- One link of a small robot's track. 55 identical links make a loop; with two tracks a robot, that is 220 a year.
- Pitch 10.3, pin to pin.
- Pins: steel nails, 1.2 thick and 25 long, head 2.8 across. They are snipped to the link's width and must not creep out.
- Wheels: 14 wide, with 18 seats of 4.8 diameter that carry the pins on a circle of 59.3. Their ribs reach in between the pins. Links bend by 20° at each pin there.
- Pull: 13.5 N at most.
- Room: up to 25 wide and 5 thick.
- It runs on floors and carpet, and scrubs sideways in turns.
- Under pull, the pitch must still match the wheels.
- Pupils swap single links with hand tools.

A ladder shape suits the ribbed wheels: a cross barrel, two side bars and two lugs round an open window 14.6 mm wide. The link is 23 mm wide and 4 mm thick, in PLA, printed solid with its flat tread on the bed.

The nail is glued in the lugs, bored 1.25 mm, and turns in the next link's barrel, bored 1.4 mm. It can't creep out, and wear stays in the long barrel. The bores are drilled to size after printing. A taut nail shifts by 0.1 mm in its bore, so the bore sits 0.09 mm toward the lugs and the pitch holds.

The barrel is 17.8 mm wide in an 18.4 mm fork, and round where the wheel's ribs bear. The lugs are 2.3 mm wide each. The side bars are narrowest at the barrel, 1.6 x 4 mm, and lie 2.25 mm inward of the lugs' line of pull there: 6.75 x 2.25 / 1.7 = 9 MPa in bending at full pull.

The part in CadQuery (millimetres):

```python
"""Track link. The barrel lies on the y axis, the lugs one pitch along +x; the flat tread faces +z."""

import math
import cadquery as cq

LEFT, RIGHT = -1, 1
SIDES = (LEFT, RIGHT)
PITCH = 10.3
LINK_W, LINK_T, LINK_GAP = 23, 4, 0.3
WINDOW_W, BARREL_W, LINK_NOSE = 14.6, 17.8, 0.6
LUG_BORE, BARREL_BORE = 1.25, 1.4  # a nail is glued in both lugs, and turns in the barrel
BARREL_SHIFT = 0.09  # of the bore toward the lugs, so that a taut track keeps its pitch

clear = LINK_T / 2 + LINK_GAP
link = (
    cq.Workplane(origin=(PITCH / 2, 0, 0))
    .box(PITCH + LINK_T, LINK_W, LINK_T)
    .edges("|Y and <Z")
    .fillet(LINK_T / 2 - 0.01)
    .edges("|Y and >Z")
    .chamfer(LINK_NOSE)
)

fork = cq.Workplane(origin=(PITCH - clear, 0, 0)).box(  # fork for the next barrel
    PITCH, BARREL_W + 2 * LINK_GAP, LINK_T, centered=(False, True, True)
)
window = cq.Workplane(origin=(LINK_T / 2, 0, 0)).box(  # window for a tooth
    PITCH, WINDOW_W, LINK_T, centered=(False, True, True)
)
room = (  # room for the last lugs
    cq.Workplane()
    .pushPoints([(clear - PITCH / 2, side * (BARREL_W + LINK_W) / 2) for side in SIDES])
    .box(PITCH, LINK_W, LINK_T)
)
link = link.cut(fork).cut(window).cut(room)

r = LINK_T / 2
barrel_round = (  # the barrel is round where the teeth bear
    cq.Workplane("XZ")
    .moveTo(0, -r)
    .threePointArc((r * math.sqrt(0.5), -r * math.sqrt(0.5)), (r, 0))
    .lineTo(r, -r)
    .close()
    .extrude(WINDOW_W / 2, both=True)
)
bores = (
    cq.Workplane("XZ")
    .moveTo(BARREL_SHIFT, 0)
    .circle(BARREL_BORE / 2)
    .moveTo(PITCH, 0)
    .circle(LUG_BORE / 2)
    .extrude(LINK_W / 2, both=True)
)

result = link.cut(barrel_round).cut(bores)
```
